Three small geared motors in a car CD player each carry one of these gears. Two drive pinions; the third drives a rack.

- Motor shaft: 3 mm, flatted to 2.5 mm, 10 mm long. No play is allowed on it.
- Pinions: acetal, 14 teeth, module 0.5, 20 degrees, 11.1 mm from the motor's axis. They must turn a little over twice as fast as the motor.
- Rack: acetal, same module, pitch line 7.6 mm from the axis, 4 mm wide.
- Worst tooth load: 12 N at the rack, for a third of a second.
- The fastest motor turns at 1,000 rpm and can be heard in the cabin.
- 180,000 a year.

With module 0.5 and a centre distance of 11.1 mm, 30 teeth against 14 leave 0.1 mm of extra distance and give a ratio of 2.14. The same gear has a pitch radius of 7.5 mm, which suits the rack too, so one mould serves all three motors.

It is moulded in PA6, because unlike plastics run quieter and wear less than acetal on acetal. The teeth are 4 mm wide, like the rack. At 12 N the root sees about 12 / (4 x 0.5 x 0.36) = 17 MPa. Each tooth is 0.06 mm thin for backlash.

The D-shaped bore is 2.9 mm with 2.4 mm at the flat, 0.1 mm tight on the shaft, so it is pressed on and takes up all play. A ring-shaped pocket from one face leaves a 1.6 mm web and keeps hub and rim near 1.5 mm thick, so the gear cools evenly and stays round.

CAD program (CadQuery, mm):

```python
"""Motor gear."""

import cadquery as cq
from math import acos, cos, pi, radians, sin, tan

DECK_M, DECK_GEARS, GEAR_W = 0.5, (30, 14), 4
SIDES = (-1, 1)


def gear(m, z, shift=0, thin=0.12):
    """A 20 degree spur gear with a tooth on +X; thin is its share of the backlash, in modules."""
    involute = lambda r: tan(a := acos(min(m * z / 2 * cos(radians(20)) / r, 1))) - a
    half = lambda r: (pi / 2 - thin + 2 * shift * tan(radians(20))) / z + involute(m * z / 2) - involute(r)
    radii = [m * (z / 2 + shift + h) for h in (-1.25, 0, 1)]
    flanks = [[(r * cos(a := 2 * pi * k / z + s * half(r)), r * sin(a)) for r in radii[::-s]] for k in range(z) for s in SIDES]
    start, middle, end = flanks[0]
    outline = cq.Workplane("XY").moveTo(*start).threePointArc(middle, end)
    for start, middle, end in flanks[1:]:
        outline = outline.lineTo(*start).threePointArc(middle, end)
    return outline.close()


def d_shape(d, flat, height):
    beyond_flat = cq.Workplane("XY").box(2 * d, d, height, centered=(True, False, False)).translate((0, flat - d / 2, 0))
    return cq.Workplane("XY").circle(d / 2).extrude(height).cut(beyond_flat)


groove = (
    cq.Workplane("XZ")
    .polyline([(2.9, GEAR_W), (3, 1.6), (5.2, 1.6), (5.3, GEAR_W)])
    .close()
    .revolve(360, (0, 0, 0), (0, 1, 0))
)

result = (
    gear(DECK_M, DECK_GEARS[0])
    .extrude(GEAR_W)
    .cut(groove)
    .cut(d_shape(2.9, 2.4, GEAR_W))
)
```
